We need the bottom board of a cupboard's lower case, 200 a year. It carries 200 N of pots.

Measure x from the middle, y back from the sides' front edges and z from the ground. The sides are solid oak, grain upright, with inner faces at x = ±373 and front edges rounded to 3 mm. Their width swells about 1.5% over a year. Each has a slot 13.5 deep and 10.2 high, centred at z = 107, with full height from y = 14 to 453 and round ends beyond.

A plinth is glued underneath at z = 102, from y = 8 to 28. The back panel, 6 thick, lies at y = 464 and takes one 3 × 20 screw at x = 0, z = 112. Two door catches with 3 mm ears sit at z = 122; their 3 × 16 screws stand at x = ±8 and ±38, y = 28.1.

The sides swell in width, so the floor must swell with them. I make it of edge-glued oak with its width from front to back, sawn and routed. It is 461 mm deep and starts 3 mm behind the sides' front edges, where their rounding ends.

Plinth and catches set the thickness at 20 mm. Under 200 N, spread out, it sags 5 × 200 × 746³ / (384 × 10,000 × 307,000) = 0.35 mm, even without help from the plinth.

Each end has a tenon 10 mm thick, 13 mm long and 439 mm wide, flush with the underside. That leaves 0.2 mm for glue in height and 0.5 mm at the tip. The cutter runs out in a 3 mm radius at the tenon's corners, so the shoulder seats square on the side.

The catch pilots are 14 mm deep and don't break through. One more pilot in the rear edge takes the back's screw.

CAD program (FreeCAD, mm):

```python
"""Base floor. x = 0 is its middle, y = 0 its front edge (3 behind the sides' front edges), z = 0 its underside (102 above the ground)."""

import FreeCAD as App
import Part
from FreeCAD import Vector

WIDTH = 800
DEPTH = 470
SIDE_T = 27
BOARD_T = 20
SET_BACK = 3  # the floor lies behind the front edges of the sides
BACK_T = 6
HALF = WIDTH / 2 - SIDE_T
BACK_Y = DEPTH - BACK_T
FLOOR_W = BACK_Y - SET_BACK
TENON_L, TENON_T, SHOULDER, RELIEF_R = 13, 10, 11, 3
CATCH_SCREW = (3, 16)
BACK_SCREW = (3, 20)
CATCH_X = 23
CATCH_EAR = 3
CATCH_SLOT_XS = (-15, 15)
CATCH_SLOT_Y = 6.9
STRIKE_T = 1.2
DOOR_T = 20
CATCH_Y = DOOR_T + STRIKE_T  # the catches' poles, from the front of the case
BOTH = (-1, 1)


def pilots(board, points, direction, screw, through):
    """Pilot holes for a screw that first passes through so much."""
    radius = round(0.7 * screw[0], 1) / 2
    depth = screw[1] - through + 1
    return board.cut([Part.makeCylinder(radius, depth, p, direction) for p in points])


def tenoned_board(width, thickness=BOARD_T):
    """A board between the sides, with a bare-faced tenon at each end."""
    tenons = Part.makeBox(
        2 * (HALF + TENON_L), width - 2 * SHOULDER, TENON_T, Vector(-HALF - TENON_L, SHOULDER, 0)
    )
    # the cutter's run-out, which leaves the shoulder square
    reliefs = [
        Part.makeCylinder(RELIEF_R, TENON_T, Vector(s * (HALF + RELIEF_R), y, 0))
        for s in BOTH
        for y in (SHOULDER, width - SHOULDER)
    ]
    board = Part.makeBox(2 * HALF, width, thickness, Vector(-HALF, 0, 0))
    return board.fuse(tenons.cut(reliefs)).removeSplitter()


def catch_pilots(board, front=SET_BACK):
    points = [
        Vector(s * CATCH_X + x, CATCH_Y + CATCH_SLOT_Y - front, BOARD_T)
        for s in BOTH
        for x in CATCH_SLOT_XS
    ]
    return pilots(board, points, Vector(0, 0, -1), CATCH_SCREW, CATCH_EAR)


floor = tenoned_board(FLOOR_W)
floor = catch_pilots(floor)
floor = pilots(floor, [Vector(0, FLOOR_W, BOARD_T / 2)], Vector(0, -1, 0), BACK_SCREW, BACK_T)

result = floor
Part.show(result)
```
